- Holds an air cylinder and two guide-rod bushings upright on the side of a lifting carriage. The cylinder pushes a plate that squares a layer of packs.
- Datum: the cylinder's axis, where it meets the carriage rail's outer face.
- Rail: flat face from 82 mm below the axis downward to 187 mm; three tapped M12 holes 151 mm below the axis, at -170, 0 and +170 mm along the rail.
- Cylinder: 40 mm nose, four M8 threads on a 46.5 mm square.
- Bushings: bodies outside, 20 mm rods at ±155 mm along the rail, flanges with four M5 screws at 24 x 36 mm.
- Thrust: 1,180 N, pushing the bracket away from the rail.
- It rides on the lift, so mass counts.
- Indoor; 40 a year.

Rail, cylinder and bushings all need flat, parallel faces, so the bracket is a flat plate, 400 x 220 x 15 mm, laser-cut and then drilled and tapped. In 6061-T6 aluminium it weighs about 3.5 kg; the same plate in steel would put about 10 kg on the lift.

The thrust acts 151 mm above the M12 row: 178 N·m on the 360 x 15 mm left beside the holes is only 13 MPa. The thickness also gives the M5 bushing threads three diameters of aluminium.

The lower edge lies 26 mm below the M12 row. Prying about that edge, the thrust loads the three screws with 1,180 x 177 / 26 = 8 kN, or 2.7 kN each.

A 40.5 mm hole centres the cylinder's nose. The rods pass through 22 mm holes, so that only the bushings guide them. The aluminium stays bare.

CAD program (CadQuery, mm):

```python
"""Guide bracket; origin on the cylinder's axis, in the middle of the plate's thickness, 7.5 mm out from the rail's outer face."""

import cadquery as cq

CLEAR = {4: 4.5, 5: 5.5, 6: 6.6, 8: 9, 10: 11, 12: 13.5, 16: 17.5}  # ISO 273 medium
BOLT_Z = 1021
GUIDE_Z = 1172
GUIDE_CYLINDER_BOLTS = 46.5
GUIDE_ROD_D = 20
GUIDE_ROD_Y = 155
BUSHING_SCREWS = (24, 36)
BRACKET_T = 15
BRACKET_W = 400
BRACKET_Z = (995, 1215)
BRACKET_BOLTS = (-170, 0, 170)


def half(size):
    return -size / 2, size / 2


def corners(u, v, centre=(0, 0)):
    return [(centre[0] + a, centre[1] + b) for a in half(u) for b in half(v)]


GUIDE_RODS = [(y, 0) for y in half(2 * GUIDE_ROD_Y)]
BUSHING_HOLES = [hole for at in GUIDE_RODS for hole in corners(*BUSHING_SCREWS, at)]


def make_guide_bracket():
    low, top = (z - GUIDE_Z for z in BRACKET_Z)
    return (
        cq.Workplane("XY", origin=(0, 0, (low + top) / 2))
        .box(BRACKET_T, BRACKET_W, top - low)
        .edges("|X")
        .fillet(15)
        .copyWorkplane(cq.Workplane("YZ", origin=(BRACKET_T / 2, 0, 0)))
        .pushPoints([(0, 0)])
        .hole(40.5)
        .pushPoints(corners(GUIDE_CYLINDER_BOLTS, GUIDE_CYLINDER_BOLTS))
        .hole(CLEAR[8])
        .pushPoints(GUIDE_RODS)
        .hole(GUIDE_ROD_D + 2)
        .pushPoints(BUSHING_HOLES)
        .hole(5)
        .pushPoints([(y, BOLT_Z - GUIDE_Z) for y in BRACKET_BOLTS])
        .hole(CLEAR[12])
    )


result = make_guide_bracket()
```
